In mm right of centre, back from the front and up from the table, a bench shaker's cover is held by M4 screws from below at (98, 92, 105), (±95, 286, 125), (-71, 62, 121) and (9, 62, 121). Through its deck a 126 by 108 plate at up to 105 °C, top centre (22, 161, 127), moves on a 3 mm circle, sealed by a bonded rubber skirt, and a 166 by 126 shroud rides 0.5 above the plate. The control plane leans back 18 degrees through (-31, 19, 89), with an 84 by 52 display, 80 by 49 of it in view behind an 88 by 57 window, 14.5 above that point, six 11.8 by 10.2 oval keys 25 below at 16 pitch, and two of 13 by 11.4 39 below, 16 either side; a fan at (-107, 161, 85) draws room air that leaves at right, a 72 by 54 mains panel stands at (54, 315, 15), and 1,500 a year get wiped with ethanol.

Deck, console, vents and port have to be one skin, or a spill finds the seams. At 1,500 a year a mould with slides is reasonable for that. The material is flame-retardant ABS with a 3 mm wall, because mains wiring lies inside.

The deck's opening is 139 by 119 mm, so the plate stays at least 4 mm clear at the end of its orbit. ABS softens near 95 °C and the plate reaches 105, so the temperature of the opening's edge is still to be measured on a first cover. A kerb 1.5 mm high round it gives the rubber skirt a land to bond to and holds back liquid on the deck. The shroud passes 3 mm above the kerb.

The side walls lean 4 degrees and the rear 8, which lets the part leave the mould. Each side has 20 slots, 2 mm wide and 64 high.

Key holes leave 0.5 mm to the left and right of each key. Their lower edges flare, so that one level slide can draw out of the tilted face. Five cored bosses take threaded inserts for the screws, and a flat seat behind the bezel takes the display's window.

CAD program (build123d, mm):

```python
"""Housing."""

from functools import cache
from math import asin, cos, degrees, radians, tan
from build123d import *

WIDTH, CORNER_X, DEPTH, REAR_BOW, WALL, EDGE_R = 240, 115, 315, 6, 3, 2.5
RIM_Z, DECK_Z, SIDE_LEAN, REAR_LEAN = 10, 123, 4, 8
NOSE = [(0.6, RIM_Z), (4, 30), (10.5, 50), (30, 82), (55, 106), (78, 119), (100, DECK_Z)]  # y, z of the front beside the console
ROOF, CROWN_R = [(45, 131.5), (195, 153.5), (325, 147)], 1350
BAY_X, BAY_Y, BAY_BOW, BAY_R = -67, 226, 5, 12
KERB, KERB_H, KERB_R = (162, 126), 1.5, 12
OPENING, OPENING_R = (139, 119), 9.5
VENTS, VENT_W, VENT_H, VENT_PITCH, VENT_Y, VENT_Z = 20, 2, 64, 6.05, 157, 83
PORT = (60, 52)
FACE_R, TILT, CONSOLE_STEP = 520, 18, 0.8
PANEL = Location((-31, 19, 89), (90 - TILT, 0, 0))
HOOD, HOOD_R = [(36, 143), (66, 133.5), (96, 120.5)], 13
CHEEK = Location((51, 0, RIM_Z), (0, -5.5, -5))
SCREEN, BEZEL, SCREEN_UP, SEAT = (80, 49), (92, 62), 14.5, 4.5
WINDOW = (88, 57)
KEY_PITCH = 16
KEY_PLAY = 0.5
SMALL_KEY, LARGE_KEY = (11.8, 10.2, 0.6), (13, 11.4, 1.5)  # width, height, fall of the face behind the panel plane
SMALL_KEYS = [((i - 2.5) * KEY_PITCH, -25) for i in range(6)]
LARGE_KEYS = [(-KEY_PITCH, -39), (KEY_PITCH, -39)]
PCB_T = 1.6
PCB_DEPTH = 13
STANDOFF_H = 8
STAY_TOP = 121
STAY_SCREW_X = 40
STAY_HOLE = 10.5
AXIS_X = 22
AXIS_Y = 161
BASE_T = 5
SHEET_T = 1.5
PILLARS = [(98, 92, 90), (-95, 286, 110), (95, 286, 110)]  # x, y, length
PORT_TURN = 2.8
FLOOR = RIM_Z + BASE_T
SIDE_R = (DEPTH / 2) ** 2 / (WIDTH - 2 * CORNER_X)
REAR_R = CORNER_X**2 / (2 * REAR_BOW)
WALLS = [((s * (SIDE_R - WIDTH / 2), DEPTH / 2), SIDE_R, SIDE_LEAN) for s in (1, -1)] + [((0, DEPTH + REAR_BOW - REAR_R), REAR_R, REAR_LEAN)]
KEYS = [(at, SMALL_KEY) for at in SMALL_KEYS] + [(at, LARGE_KEY) for at in LARGE_KEYS]
PORT_STAND = Pos(*WALLS[2][0], FLOOR) * Rot(0, 0, -PORT_TURN) * Pos(0, REAR_R - WALL - 2) * Rot(0, 0, 180)
CENTRE = [(0, 0)]
STAY_DEPTH = PCB_DEPTH + PCB_T + STANDOFF_H - SHEET_T
STAY = [(PANEL.position.Y + (z - PANEL.position.Z) * tan(radians(TILT)) + STAY_DEPTH / cos(radians(TILT)), z) for z in (FLOOR, STAY_TOP)]  # y, z of its corners
STAY_LOW, STAY_HIGH = ([(PANEL.position.X + s * STAY_SCREW_X, y + STAY_HOLE) for s in (-1, 1)] for y, _ in STAY)
BOSSES = [(x, y, FLOOR + length) for x, y, length in PILLARS] + [(x, y, STAY_TOP) for x, y in STAY_HIGH]


def revolved(profile, at=CENTRE):
    """Bodies turned about z from (radius, height) points."""
    with BuildPart(mode=Mode.PRIVATE) as body:
        with BuildSketch(Plane.XZ):
            Polygon(*profile, align=None)
        revolve(axis=Axis.Z)
    return Part() + [Pos(x, y) * body.part for x, y in at]


def slab(size, r, z0, z1, taper=0, at=(0, 0)):
    """A rounded rectangle at z0 that narrows by taper on its way to z1."""
    with BuildPart(mode=Mode.PRIVATE) as body:
        with BuildSketch(Plane.XY.offset(z0)):
            with Locations(at):
                RectangleRounded(*size[:2], r) if r else Rectangle(*size[:2])
        extrude(amount=abs(z1 - z0), dir=(0, 0, z1 - z0), taper=taper)
    return body.part


def grown(size, by):
    return size[0] + 2 * by, size[1] + 2 * by


def shared(part, first, *others):
    """The edges between the face at the first point and the faces at the others."""
    face, *rest = [min(part.faces(), key=lambda f: f.distance_to(p)) for p in (first, *others)]
    return [e for e in face.edges() if any(e.is_same(k) for f in rest for k in f.edges())]


def leaning_wall(index, inset):
    """The cone that the left (0), right (1) or rear (2) wall lies on."""
    centre, r, lean = WALLS[index]
    return Pos(*centre, RIM_Z) * Rot(0, 0, -90) * Solid.make_cone(r - inset, r - inset - 160 * tan(radians(lean)), 160)


def bay_outline(z, left, back):
    x, y = BAY_X - left, BAY_Y + back
    with BuildSketch(Plane.XY.offset(z), mode=Mode.PRIVATE) as bay:
        with BuildLine():
            arc = ThreePointArc((x, y + BAY_BOW / 2), (10, y + BAY_BOW), (130, y - BAY_BOW / 2))
            Polyline(arc @ 1, (130, 0), (x, 0), arc @ 0)
        make_face()
        fillet(bay.vertices().group_by(Axis.X)[0].sort_by(Axis.Y)[-1], BAY_R + left)
    return bay.sketch


def body_form(inset):
    """Sloping nose, deck, and the crowned rim at left and rear."""
    crown = Axis((0, 0, ROOF[1][1] - CROWN_R), (0, 1, 0))
    slope = Edge.make_spline([Vector(p) for p in NOSE], [Vector(0.14, 1).normalized(), Vector(1, 0)])
    with BuildSketch(Plane.YZ) as roof:
        with BuildLine():
            arc = ThreePointArc(*[(y, z - inset) for y, z in ROOF])
            Polyline(arc @ 1, (ROOF[2][0], 85), (ROOF[0][0], 85), arc @ 0)
        make_face()
    with BuildPart() as body:
        revolve(roof.sketch.face().rotate(crown, -6), crown, 12)
        loft([bay_outline(DECK_Z + 45 * s, inset + 4.5 * s, inset + 1.5 * s) for s in (-1, 1)], mode=Mode.SUBTRACT)
        with BuildSketch(Plane.YZ.offset(-130)):
            with BuildLine():
                nose = Spline(*[slope @ (i / 8) + (slope % (i / 8)).cross(Vector(0, 0, inset)) for i in range(9)], tangents=(slope % 0, slope % 1))
                Polyline(nose @ 1, (340, DECK_Z - inset), (340, 0), (inset - 0.8, 0), nose @ 0)
            make_face()
        extrude(amount=260)
        add(slab((200, 100), 0, 0, 200, at=(-70, 0)), mode=Mode.SUBTRACT)
        for index in range(3):
            add(leaning_wall(index, inset), mode=Mode.INTERSECT)
        top, deck, front, bay = (0, 270, 153), (0, 160, DECK_Z), (80, 30, 82), [(-68, 140, 134), (-65, 227, 138), (30, 233, 139)]
        left, right, rear = (-115, 160, 80), (115, 160, 80), (0, 311, 80)
        fillet(shared(body.part, deck, *bay) + shared(body.part, (0, 70, 115), bay[0]), 2 + inset)
        edges = shared(body.part, rear, left, right) + shared(body.part, top, left, right, rear, *bay)
        fillet(edges + shared(body.part, right, bay[2], front, deck), EDGE_R - inset / 2)
    return body.part


def console_form(inset):
    """The raised console with its curved face and round shoulders."""
    centre = (PANEL * Pos(0, 0, -FACE_R)).position
    with BuildPart() as console:
        with BuildSketch(Plane.YZ.offset(-130)):
            with BuildLine():
                hood = ThreePointArc(*[(y - inset * 0.35, z - inset * 0.95) for y, z in HOOD])
                Polyline(hood @ 1, ((hood @ 1).X, 0), (-10, 0), (-10, (hood @ 0).Y), hood @ 0)
            make_face()
            with Locations((centre.Y, centre.Z)):
                Circle(FACE_R - inset, mode=Mode.INTERSECT)
        extrude(amount=260)
        split(bisect_by=Plane(CHEEK * Location(Plane.YZ)).offset(-inset), keep=Keep.BOTTOM)
        add(leaning_wall(0, inset - CONSOLE_STEP), mode=Mode.INTERSECT)
        top, face, left, right = (-30, 66, 133), (-30, 19, 89), (-113, 60, 80), (50, 60, 80)
        fillet(shared(console.part, top, left, right), HOOD_R - inset)
        fillet(shared(console.part, face, top, left, right), EDGE_R - inset / 2)
    return console.part


@cache
def housing_form(inset):
    return body_form(inset) + console_form(inset)


def vent_slots(side):
    with BuildPart(mode=Mode.PRIVATE) as slots:
        with BuildSketch(Plane.YZ.offset(side * 106)):
            with Locations((VENT_Y, VENT_Z)), GridLocations(VENT_PITCH, 0, VENTS, 1):
                SlotOverall(VENT_H, VENT_W, rotation=90)
        extrude(amount=side * 16)
    return slots.part


def port_notch():
    with BuildPart(mode=Mode.PRIVATE) as notch:
        with BuildSketch(Plane.XZ.offset(-8)):
            with Locations((0, -BASE_T - 1)):
                Trapezoid(PORT[0] + 4, PORT[1] + 1, 88, align=(Align.CENTER, Align.MIN))
        extrude(amount=16)
    return PORT_STAND * notch.part


def on_face(across, up):
    """A place on the console's curved face, about the panel plane."""
    return Pos(across, 0, -FACE_R) * Rot(-degrees(asin(up / FACE_R)), 0, 0) * Pos(0, 0, FACE_R)


def oval(w, h, z, at=(0, 0)):
    return Face(Wire([Edge.make_ellipse(w / 2, h / 2, Plane((*at, z)))]))


def console_openings():
    """The mitred bezel and the key holes."""
    with BuildPart(mode=Mode.PRIVATE) as openings:
        lips = [Face.make_rect(*grown(SCREEN, by), Plane((0, SCREEN_UP, z))) for by, z in ((-0.25, -SEAT), (0, 0.7 - SEAT))]
        loft(lips + [Face.make_rect(*BEZEL, Plane(on_face(0, SCREEN_UP)).offset(0.3))], ruled=True)
        for (x, y), (w, h, fall) in KEYS:  # the lower side of each hole flares so that a level slide draws
            w, h, z = w + 2 * KEY_PLAY, h + 2 * KEY_PLAY, -fall - WALL - 0.6
            loft([oval(w, h - 0.2, z, (x, y + 0.1)), oval(w + 0.1, h + 1.4, z + 4.6, (x, y - 0.7))])
    return PANEL * openings.part


@cache
def make_housing():
    with BuildPart() as housing:
        add(housing_form(0))
        add(slab(KERB, KERB_R, DECK_Z - 1, DECK_Z + KERB_H, 6, (AXIS_X, AXIS_Y)))
        add(housing_form(WALL), mode=Mode.SUBTRACT)
        under = DECK_Z + KERB_H - WALL
        add(slab((KERB[0] - 2 * WALL, OPENING[1]), OPENING_R, under, DECK_Z - WALL - 1, -2, (AXIS_X, AXIS_Y)), mode=Mode.SUBTRACT)
        add(slab(OPENING, OPENING_R, under, DECK_Z + KERB_H + 1, -2, (AXIS_X, AXIS_Y)), mode=Mode.SUBTRACT)
        for x, y, z in BOSSES:  # cored for inserts
            add(revolved([(2.5, z), (4.5, z), (4.9, z + 40), (2.15, z + 40), (2.5, z + 8)], [(x, y)]) & housing_form(WALL / 2))
        add(PANEL * slab(grown(WINDOW, 0.3), 2, -SEAT, -2.6, -3, (0, SCREEN_UP)))  # the window's flat seat
        add(PANEL * slab(grown(WINDOW, 0.3), 2, -SEAT, -SEAT - 3, -3, (0, SCREEN_UP)), mode=Mode.SUBTRACT)
        add([console_openings(), vent_slots(1), vent_slots(-1), port_notch()], mode=Mode.SUBTRACT)
    return housing.part


result = make_housing()
```
